- Datum: the hip axis of a worn spring unit, the case's long axis, and the case's inner face; heights run from that face toward the wearer.
- Job: softens both ends of a hip arm's swing. The arm's two stop faces arrive on lines through the hip axis, 30° either side of the case's axis, and reach out to 36 mm.
- It sits on a fixed metal post, 8.5 mm high. The post starts 19 mm from the hip axis, 15 mm wide there, and widens to 34.6 mm at 36 mm.
- A 7 mm boss on the post, 27 mm from the hip axis, rises to 10.3 mm and takes an M4 screw with a 12 mm washer.
- The arm's round boss, 15 mm in radius, turns beside it.
- Worst blow: 790 N on one face at 28 mm from the hip axis.
- Must be replaceable with hand tools. Rain, dust and sweat.
- 1,200 a year.

790 N on a face of about 17 × 8 mm is 5.8 MPa. Soft rubber would bulge out of the way, so I choose a hard polyurethane, 55 Shore D.

The metal post should carry the blow and the plastic only cushion it. The part is therefore a cap: 3 mm on both flanks and the nose, a 2 mm roof, and open at the back, where the post runs into the case. Its flanks lie on the two 30° lines, so the arm lands flat at either end of its swing. The nose stops 16 mm from the hip axis, 1 mm clear of the arm's boss.

A 7.2 mm hole in the roof passes the post's boss. The roof stands 0.2 mm above the boss, so the washer nips it by that much and then seats on metal. The cap starts 0.3 mm off the case and cannot be held up by it.

At 1,200 a year a simple two-part mould pays, with 0.6° of draft inside and out.

The part in CadQuery (millimetres):

```python
"""Stop buffer. A cap of hard polyurethane (55 Shore D) on the housing's post. The post takes the load; one screw keeps the cap on, and frees it for changing.

The origin lies on the hip axis, in the case's inner face; x runs along the case. z points away from the wearer, so the brief's heights are negative z here.
"""

import math
import cadquery as cq

UNIT_LEAN = 45
HIP_RANGE = (-30, 120)
HIP_ARM_W = 30
HORN_R = 36
HORN_ANGLE = 75
POST_H = 8.5
POST_SCREW_U = 27
POST_BOSS_D = 7
BUFFER_T = 3
BUFFER_ROOF = 2
BUFFER_GAP = 0.3
BUFFER_DRAFT = 0.6
LINK_ANGLE = 180 - UNIT_LEAN  # where the thigh link points, in the unit's frame
BUFFER_ANGLE = LINK_ANGLE + HIP_RANGE[0] - HORN_ANGLE  # its two faces, either side of the unit's axis
POST_AT = (POST_SCREW_U, 0)


def stop_wedge(inset, back):
    """The room between the end positions of the hip arm's two stop faces (on its horns) and the arm's boss, less an inset."""
    nose, turn = HIP_ARM_W / 2 + 1 + inset, math.radians(BUFFER_ANGLE)
    flank = [(u, u * math.tan(turn) - inset / math.cos(turn)) for u in (back, nose)]
    return [*flank, *((u, -v) for u, v in flank[::-1])]


def buffer_form():
    a, b, c, d = stop_wedge(0, HORN_R * math.cos(math.radians(BUFFER_ANGLE)))
    plan = (
        cq.Sketch()
        .segment(a, b)
        .segment(b, c)
        .segment(c, d)
        .arc(d, (HORN_R, 0), a)
        .assemble()
        .vertices("<X")
        .fillet(2)
        .reset()
        .vertices(">Y or <Y")
        .fillet(0.5)
        .reset()
    )
    return (
        cq.Workplane(cq.Plane((0, 0, -BUFFER_GAP), (1, 0, 0), (0, 0, -1)))
        .placeSketch(plan)
        .extrude(POST_H + BUFFER_ROOF - BUFFER_GAP, taper=BUFFER_DRAFT)
    )


def buffer_room():
    wedge = stop_wedge(BUFFER_T, HORN_R + 2)
    plan = cq.Sketch().polygon([*wedge, wedge[0]]).vertices("<X").fillet(2).reset()
    room = (
        cq.Workplane(cq.Plane((0, 0, 0), (1, 0, 0), (0, 0, -1)))
        .placeSketch(plan)
        .extrude(POST_H, taper=BUFFER_DRAFT)
    )
    boss = cq.Workplane("XY").center(*POST_AT).circle(POST_BOSS_D / 2 + 0.1).extrude(-2 * POST_H)
    return room.union(boss)


form, room = buffer_form(), buffer_room()
result = form.cut(room)
```
